- Two jobs in one cover of a gear pump: seal the housing joint, and split the area behind a sliding block into outlet and suction pressure.
- Datum: groove floor z = 0, midway between the gear axes at (0, ±10.5); outlet toward +x.
- Grooves 2.7 wide, 1.5 deep. One is a round-ended loop, outer wall 15.35 from the line between the axes. The other, a 3, has its inner wall 7.6 from each axis and runs out to the loop at y = ±7.4, inlet side.
- The housing closes the loop at z = 1.5. The block's back floats at about z = 1.56.
- A hard strip, 0.9 wide and 0.7 high, lies along the 3's inner wall against the block, and must be kept there.
- Up to 250 bar outside the 3, suction inside. It must also seal at rest.
- Mineral oil, -15 to 80 °C.
- Needed: 60,000 a year.

Both jobs meet in connected grooves, so one NBR moulding does them and there is one piece to lay in. Its underside is flat, which gives the mould a plain parting.

Loop and bead are 1.85 mm high. That gives 19% squeeze on the housing and 16% on the block, enough to seal before pressure builds.

The loop is 1.7 mm wide and lies on the outer wall, where the oil pushes it anyway. The 3 is a 1 mm bead, narrow so that it presses lightly on the moving block. Beside it runs a foot 0.9 mm wide and 0.9 mm high. With the 0.7 mm strip on top, the stack is 1.6 mm for a 1.56 mm space, so there the rubber just holds the strip against the block. About 0.8 mm of the groove stays free for bulging.

On the inlet side the loop thickens to 2.1 mm between the ends of the 3. Without this, oil could drive those ends along the groove.

The model, in build123d:

```python
"""Zone seal. The 3 and the body's loop in one moulding. The 3 is a narrow bead with a foot under the backup strip; the loop lies on its groove's outer wall."""

import math
from build123d import *

MODULE = 1.75
TEETH = 12
CENTRES = MODULE * TEETH
GLAND_R = 14
GLAND_W = 2.7
ZONE_IN, ZONE_TURN, ZONE_END = 7.6, 10.7, 180
ZONE_SEAL_H, LOOP_W, BRIDGE_W, BEAD_W = 1.85, 1.7, 2.1, 1  # squeezed 19% on the body and 16% on the block
BACKUP_W = 0.9
FOOT_H = 0.9
BORES = [(0, CENTRES / 2), (0, -CENTRES / 2)]


def polar(r, degrees):
    return Vector(r, 0).rotate(Axis.Z, degrees)


def zone_line(r):
    """The 3 that runs at r round the outlet side of both bores and turns out to the loop at each end."""
    bore, turn = Vector(BORES[0]), ZONE_TURN - r
    dip = math.degrees(math.asin(CENTRES / 2 / ZONE_TURN))
    with BuildLine() as line:
        CenterArc(bore, r, -dip, dip + ZONE_END)
        knee = CenterArc(bore + polar(ZONE_TURN, ZONE_END), turn, ZONE_END + 180, -90)
        Line(knee @ 1, knee @ 1 + polar(GLAND_R - ZONE_TURN, ZONE_END))
        mirror(about=Plane.XZ)
        CenterArc(bore + polar(ZONE_TURN, -dip), turn, 180 - dip, 2 * dip)
    return line.wire()


def zone_band(inner, outer):
    lines = [zone_line(inner), zone_line(outer)]
    with BuildSketch() as band:
        with BuildLine():
            add(lines)
            for end in (0, 1):
                Line(*(sorted((line @ 0, line @ 1), key=lambda p: p.Y)[end] for line in lines))
        make_face()
    return band.sketch


def oval(r):
    return SlotCenterToCenter(CENTRES, 2 * r, rotation=90, mode=Mode.PRIVATE)


def backup_outline():
    """Along the groove's low-pressure wall, and on over the block's rim as far as the loop."""
    with BuildSketch() as sketch:
        add(zone_band(ZONE_IN, ZONE_IN + BACKUP_W))
        add(oval(GLAND_R + GLAND_W / 2 - BRIDGE_W), mode=Mode.INTERSECT)
    return sketch.sketch


wall = GLAND_R + GLAND_W / 2
with BuildPart() as seal:
    with BuildSketch():
        add(oval(wall))
        add(oval(wall - LOOP_W), mode=Mode.SUBTRACT)
        add(zone_band(ZONE_IN, ZONE_IN + BACKUP_W + BEAD_W))
        with Locations((BRIDGE_W / 2 - wall, 0)):  # fills the groove on the inlet side, so that oil can't drive the ends of the 3 along it
            Rectangle(BRIDGE_W, CENTRES - 2 * (ZONE_TURN - ZONE_IN - BACKUP_W))
    extrude(amount=ZONE_SEAL_H)
    with BuildSketch(Plane.XY.offset(FOOT_H)):
        add(backup_outline())
    extrude(amount=ZONE_SEAL_H, mode=Mode.SUBTRACT)

result = seal.part
```
